Design the piece that lets a bag sealer's turning shaft work a switch, meet a stop and be pulled back by a spring. Sizes are from the shaft's axis with the jaw shut; opening turns the shaft 16 degrees and lifts the piece's front.

It seats on a flat 3.5 mm below the axis, 7.1 mm wide, with two M4 threads 16 mm apart along the shaft. In front, a switch lever 4.4 mm wide, 3 mm left of the screws' midpoint, ends 58 mm from the axis and must be pushed down on closing. With the jaw open, a 10 mm round rubber stop, centred 60.6 mm in front with its face 13.9 mm above the axis, takes 130 N. The spring ends in a ring of 1.4 mm wire, 9.2 mm inside; its wire sits 28 mm below the axis, 21.7 mm behind it and 9.6 mm left of the midpoint, pulling forwards with 60 N. Annual quantity: 2,000.

One bent plate can do all three jobs: a finger forwards for switch and stop, and a crank downwards for the spring. I laser it from 3.42 mm S355, bend it once at 6.5 mm inside radius, tumble it and zinc plate it.

The finger reaches 62.6 mm, past the end of the switch lever, and at 16 degrees its end meets the stop. It is 12 mm wide, enough to cover the stop. The finger's worst stress is where it begins to widen, 38 mm from the axis: 130 N x 24.6 mm over 12 x 3.42²/6 mm³ is about 135 MPa. From there it widens to 36 mm near the shaft, as the bending moment grows.

The crank ends in an 8 mm tongue, which passes through the spring's 9.2 mm ring. Two 4 mm round notches in its sides then hold the wire at 28 mm, so the spring hooks on without a tool hole or a pin. The tongue is off centre, to keep the spring in line with its anchor.

The part in FreeCAD (millimetres):

```python
"""Striker."""

import FreeCAD as App
import Part
from FreeCAD import Vector
from math import cos, radians, sin

HEIGHT = 82
SHEET = 1.21
UNDERSIDE = HEIGHT - SHEET
PIVOT_Z = 62
OPENING = 16
M4_CLEAR = 4.5
STRIKER_X, STRIKER_WIDTH, STRIKER_T, STRIKER_DROP, STRIKER_R = 103, 36, 3.42, 3.5, 6.5
STRIKER_SCREW_X = (-8, 8)
FINGER_WIDTH, FINGER_START, SHOULDER_END = 12, 38, 10
CRANK_Y, CRANK_Z, CRANK_END, HOOK_HOLE = 17, 28, 33, 4
CRANK_START, TONGUE_START, TONGUE_WIDTH = 22, 25, 8
BUMPER_T = 3
BRACKET_T = 1.9
FINGER_END = (UNDERSIDE - BRACKET_T - BUMPER_T - PIVOT_Z + STRIKER_DROP * cos(radians(OPENING))) / sin(radians(OPENING))
SWITCH_T = 10.3
SWITCH_X = 100
SHIELD_T = 0.5
WEB_X = SWITCH_X - SWITCH_T / 2 - SHIELD_T
SIDES = (-1, 1)

HOOK_X = WEB_X - BRACKET_T / 2


def striker_plan(back):
    """The striker from its finger to the line y = back."""
    half = [(FINGER_WIDTH / 2, -FINGER_END), (FINGER_WIDTH / 2, -FINGER_START), (STRIKER_WIDTH / 2, -SHOULDER_END), (STRIKER_WIDTH / 2, back)]
    outline = half + [(-x, y) for x, y in half[::-1]]
    wire = Part.makePolygon([Vector(x, y, 0) for x, y in outline + outline[:1]])
    plan = Part.Face(wire).extrude(Vector(0, 0, -CRANK_END))
    holes = [Part.makeCylinder(M4_CLEAR / 2, CRANK_END, Vector(x, 0, -CRANK_END)) for x in STRIKER_SCREW_X]
    return plan.cut(holes)


def crank_cuts(depth):
    """What leaves a notched tongue for the spring's hook; y counts down from the shaft."""
    cuts = []
    for s in SIDES:
        edge, side = s * STRIKER_WIDTH / 2, HOOK_X - STRIKER_X + s * TONGUE_WIDTH / 2
        outline = [(edge, CRANK_START), (side, TONGUE_START), (side, CRANK_END), (edge, CRANK_END), (edge, CRANK_START)]
        wire = Part.makePolygon([Vector(x, 0, -y) for x, y in outline])
        cuts.append(Part.Face(wire).extrude(Vector(0, depth, 0)))
        cuts.append(Part.makeCylinder(HOOK_HOLE / 2, depth, Vector(side, 0, -CRANK_Z), Vector(0, 1, 0)))
    return cuts[0].multiFuse(cuts[1:])


back, under = CRANK_Y + STRIKER_T, -STRIKER_DROP - STRIKER_T
outer_r = STRIKER_R + STRIKER_T
bend_y, bend_z = CRANK_Y - STRIKER_R, under - STRIKER_R


def point(y, z):
    """A point of the side profile."""
    return Vector(-STRIKER_WIDTH / 2, y, z)


def bend(r):
    """A quarter turn from the plate down to the crank."""
    d = r * cos(radians(45))
    return Part.Arc(point(bend_y, bend_z + r), point(bend_y + d, bend_z + d), point(bend_y + r, bend_z)).toShape()


profile = Part.Wire([
    Part.makeLine(point(-FINGER_END, -STRIKER_DROP), point(bend_y, -STRIKER_DROP)),
    bend(outer_r),
    Part.makeLine(point(back, bend_z), point(back, -CRANK_END)),
    Part.makeLine(point(back, -CRANK_END), point(CRANK_Y, -CRANK_END)),
    Part.makeLine(point(CRANK_Y, -CRANK_END), point(CRANK_Y, bend_z)),
    bend(STRIKER_R),
    Part.makeLine(point(bend_y, under), point(-FINGER_END, under)),
    Part.makeLine(point(-FINGER_END, under), point(-FINGER_END, -STRIKER_DROP)),
])
striker = Part.Face(profile).extrude(Vector(STRIKER_WIDTH, 0, 0))
striker = striker.common(striker_plan(back)).cut(crank_cuts(2 * back)).removeSplitter()

result = striker
Part.show(result)
```
